The lower half of a toy aircraft's plug-in battery case holds one lithium pouch cell, 25 x 37 x 8 mm, that may swell by 1 mm in thickness, and must never let a child reach it. Measured from the joint with its lid, the lid's lip is 26.1 x 38.1 mm and reaches 0.9 mm down inside, the weld bead at the lip's root is 26.6 x 38.6 mm and 0.5 mm deep before it melts into the wall, the case slides upward into a bay about 28 x 40 mm, two latches on the lid hang beside the long sides with their inner faces 15.3 mm from the middle and need room to be pinched inward, and the floor on which the aircraft lands is 14.2 mm below. It is handled at every charge, counts toward a very tight flying mass, and is made 200,000 times a year.

The bay leaves little round the cell, so the walls have to be thin. PP fills 0.7 mm, is tough when dropped and welds to a lid of the same plastic, which shuts the cell in for good.

The room inside is 26 x 38 x 9 mm. That gives the cell 0.5 mm on each side and 1 mm above for swelling. Over the cell's very edge the lid's lip leaves only 0.1 mm, but a pouch swells in the middle of its face. Outside, the tray measures 27.4 x 39.4 mm at the bottom and opens upward by 0.6 degrees inside and out, so the wall stays even and the piece leaves a plain two-part mould. Its widest place is the joint, at 27.6 mm, still clear of the bay. About 1.5 mm remains between the long sides and the latches.

The bottom edge is rounded inside and out. That keeps the wall even round the corner and helps the pack into the bay. The tray is 9.7 mm deep, which leaves 4.5 mm to the floor.

The model, in CadQuery:

```python
"""Pack tray. z = 0 is the floor on which the aircraft lands; the joint with the lid is at TRAY_TOP, 14.2 mm above it."""

import cadquery as cq

PP_WALL = 0.7
DRAFT = 0.6
PACK_Z = 4.5
CELL = (25.0, 37.0, 8.0)
CELL_PLAY, SWELLING = 0.5, 1.0
TRAY_ROOM = (CELL[0] + 2 * CELL_PLAY, CELL[1] + 2 * CELL_PLAY, CELL[2] + SWELLING)
TRAY_CORNER = 1.3
PACK_W, PACK_L = TRAY_ROOM[0] + 2 * PP_WALL, TRAY_ROOM[1] + 2 * PP_WALL
TRAY_FLOOR = PACK_Z + PP_WALL
TRAY_TOP = TRAY_FLOOR + TRAY_ROOM[2]


def level(z):
    return cq.Workplane("XY", origin=(0, 0, z))


def tray_room():
    return (
        level(TRAY_FLOOR)
        .placeSketch(cq.Sketch().rect(*TRAY_ROOM[:2]).vertices().fillet(TRAY_CORNER))
        .extrude(TRAY_ROOM[2], taper=-DRAFT)
        .faces("<Z")
        .edges()
        .fillet(PP_WALL / 3)
    )


def make_pack_tray():
    return (
        level(PACK_Z)
        .placeSketch(cq.Sketch().rect(PACK_W, PACK_L).vertices().fillet(TRAY_CORNER + PP_WALL))
        .extrude(TRAY_TOP - PACK_Z, taper=-DRAFT)
        .faces("<Z")
        .edges()
        .fillet(PP_WALL + PP_WALL / 3)
        .cut(tray_room())
    )


result = make_pack_tray()
```
